Each spray pump squeezes two hoses side by side, and they have to join into one line, both before and after the pump. One design should serve at both places.

Origin: on the line's axis, level with the middle between the two hoses; z runs along the line, x away from the pump. The pump hoses come in along x at z = ±12. They have a 10 mm bore and a 15 mm outside, end at x = -16, and each gets a clip 6 mm wide centred at x = -24.

On the suction side, a soft hose of 13 mm bore pushes onto the line's end, and gets a clip 6 mm wide centred at z = 32. On the delivery side, a flow meter does: its push-in inlet grips with a collet and seals with an O-ring on a plain 14 mm spigot, 18 mm deep, and begins at z = 24.

Flow is 11 L/min at about 2 bar, and the pump hose is rated 3 bar. The liquids are pesticides. 32,000 a year.

Pesticides rule out many plastics, but polypropylene stands most of them and moulds cheaply, so this is one injection moulding in PP.

The line's end is a plain spigot of 14 mm, 18 mm long, with a slight taper and no ridge. An O-ring needs it smooth, and a 13 mm hose still stretches tightly over it. So one part fits both places.

The two pump hoses go on barbs of 11 mm, with a 12 mm ridge near the tip. The ridge lies just beyond the clip, so a hose can't creep off under pressure.

The main bore is 10.4 mm at the spigot and ends blind, in a 5 mm floor. One slide forms it and another forms both barbs' bores, each with 0.6° of draft. The first must also form the spigot's outside, from z = 24 to the tip: the mould's halves part along the line, and their seam would leak under the O-ring. The barbs narrow to about 7.1 mm inside, so at half the flow each the liquid runs at 2.3 m/s, much the same as in the main bore. The foot ends in a 20 mm rim.

The part in build123d (millimetres):

```python
"""Manifold."""

from build123d import *

HOSE_BORE = 10
HOSE_Z = (20, 44)
BARB_D = 14
CUT = Mode.SUBTRACT


def plan(z):
    return Plane.XY.offset(z)


def front(x):
    """Sketched in y and z."""
    return Plane.YZ.offset(x)


def outline(plane, points, radius=0):
    """A polygon with round corners; a third number on a point is that corner's own radius."""
    clockwise = sum(a[0] * b[1] - a[1] * b[0] for a, b in zip(points, [*points[1:], points[0]])) < 0
    with BuildSketch(plane) as sketch:
        Polygon(*[tuple(p[:2]) for p in (reversed(points) if clockwise else points)], align=None)
        for p in points:
            if r := p[2] if len(p) > 2 else radius:
                fillet(sketch.vertices().sort_by_distance((p[0], p[1], 0))[0], r)
    return sketch.sketch


def discs(plane, d, places=((0, 0),)):
    with BuildSketch(plane) as sketch:
        with Locations(*places):
            Circle(d / 2)
    return sketch.sketch


def turned(points, radius=0):
    """The half section (r, z) of a piece that is revolved about z."""
    return outline(Plane.XZ, points, radius)


def barb(d, length):
    """A hose tail along z, with a ridge behind its tip."""
    r = d / 2
    with BuildPart() as part:
        revolve(turned([(0, 0), (r, 0), (r, length - 4.5), (r + 0.5, length - 4), (r - 0.5, length), (0, length)]))
    return part.part


MANIFOLD_Z, MANIFOLD_TIP = sum(HOSE_Z) / 2, 42
MANIFOLD_BARBS = [(0, z - MANIFOLD_Z) for z in HOSE_Z]


def manifold_bore():
    with BuildPart() as part:
        extrude(discs(plan(MANIFOLD_TIP), 10.4), -MANIFOLD_TIP - 19, taper=0.6)
    return part.part


with BuildPart() as part:
    revolve(turned([(0, -24), (10, -23, 1), (10, -19.5), (7.5, -19), (7.5, 23), (BARB_D / 2, 24), (BARB_D / 2 - 0.15, MANIFOLD_TIP - 2), (BARB_D / 2 - 0.6, MANIFOLD_TIP),
                    (0, MANIFOLD_TIP)]))
    add([Pos(0, y, z) * Rot(0, -90, 0) * barb(HOSE_BORE + 1, 32) for y, z in MANIFOLD_BARBS])
    add(manifold_bore(), mode=CUT)
    extrude(discs(front(-32), 7.8, MANIFOLD_BARBS), 32, taper=0.6, mode=CUT)

result = part.part
```
